For a shallow desk drawer that holds 3 kg we need the left side of the box. Measure from its lower front corner: back along the drawer, and up.

- The drawer front closes the front end, with a connector bolt 48 up and 6 x 30 mm dowels 30 and 66 up. The bolt locks into a 15 mm cam, 24 mm from the joint.
- The back panel is 12 mm thick, centred 284 back, and takes 3 x 35 screws through this part, 33 and 63 up.
- The 3 mm bottom panel lies about 19 up and reaches 4.3 mm into this part.
- A steel runner rail, 300 long with a 12 mm wide ledge, goes underneath, with 3 x 13 screws at 42 and 252 back. Its upright, of the same 1.2 mm steel, stands beside the outer face and reaches 29 mm up, or 33 mm at the front end.

There is 82 mm of free height. With the drawer open, the rail presses up with 80 N near its front support and pulls down with 53 N about 57 mm further back. Two a desk: 20,000 a year.

The rail's ledge suggests 12 mm board, and that is enough for the joints. I use foil-faced MDF strip, which needs no paint inside a drawer, cut to 300 x 78 mm. That follows the rail's length and leaves 4 mm of headroom.

The inner face has a groove 3.8 mm wide and 5 mm deep, which leaves 7 mm of board. It runs right through, so it is one straight cut and the bottom slides in from the front.

The outer face has the cam bore, 9.5 mm deep with 2.5 mm left, and two countersunk holes for the back panel's screws.

The rail's screws go up into the lower edge. Their pilots are 14 mm deep, and the groove starts 17 mm up, so they don't break into it. The steel rail carries the bending when the drawer is open.

The model, in CadQuery:

```python
"""Left drawer side, lying outer face up: from its lower front corner, back is -X and up is +Y."""

from math import radians, tan
import cadquery as cq

WALL, BOX_D, BOX_H = 12, 300, 78
GROOVE_Z = 19
GROOVE_W = 3.8
GROOVE_DEEP = 5
BOX_BACK_Y = BOX_D - 16  # middle plane of the drawer's back
RUNNER_T = 1.2
RUNNER_BACK = 2
RUNNER_BOX_HOLES = (40, 250)
CAM_D = 15
CAM_SET = 24
CAM_DEEP = 9.5
BOLT_BORE = 8
DOWEL_D = 6
DOWEL_IN_EDGE = 21
DRILL_POINT = 118
BOX_CAM, BOX_DOWELS, BOX_SCREWS = 48, (30, 66), (33, 63)  # above the drawer's bottom edge
BOX_SCREW = (3, 35, 2, 3.4)
RAIL_SCREW = (3, 13, 2, 4)


def drill(edge, places, d, depth):
    """Into an edge, where the hole ends in the drill's point."""
    point = d / 2 / tan(radians(DRILL_POINT / 2))
    bit = (
        cq.Workplane("XZ")
        .polyline([(0, 0), (d / 2, 0), (d / 2, -depth), (0, -depth - point)])
        .close()
        .revolve(360, (0, 0), (0, 1))
        .val()
    )
    return edge.pushPoints(places).eachpoint(lambda at: bit.moved(at), True)


# Planes in the middle of the board's edges, facing out
front_edge = cq.Workplane("YZ", origin=(0, 0, -WALL / 2))
bottom_edge = cq.Workplane("XZ", origin=(0, 0, -WALL / 2))

screw_d, _, _, clearance = BOX_SCREW
_, rail_length, rail_pilot, _ = RAIL_SCREW

# For the drawer's bottom.
groove = (
    cq.Workplane("XY", origin=(-BOX_D / 2, GROOVE_Z, -WALL))
    .rect(BOX_D, GROOVE_W)
    .extrude(GROOVE_DEEP)
)

side = (
    cq.Workplane("XY")
    .moveTo(-BOX_D / 2, BOX_H / 2)
    .rect(BOX_D, BOX_H)
    .extrude(-WALL)
    .pushPoints([(-CAM_SET, BOX_CAM)])
    .hole(CAM_D, CAM_DEEP)
    .pushPoints([(-BOX_BACK_Y, z) for z in BOX_SCREWS])
    .cskHole(clearance, 2 * screw_d, 90)
    .cut(groove)
    .cut(drill(front_edge, [(BOX_CAM, 0)], BOLT_BORE, CAM_SET))
    .cut(drill(front_edge, [(z, 0) for z in BOX_DOWELS], DOWEL_D, DOWEL_IN_EDGE))
    .cut(
        drill(
            bottom_edge,
            [(-(RUNNER_BACK + x), 0) for x in RUNNER_BOX_HOLES],
            rail_pilot,
            round(rail_length - RUNNER_T + 2),
        )
    )
)

result = side
```
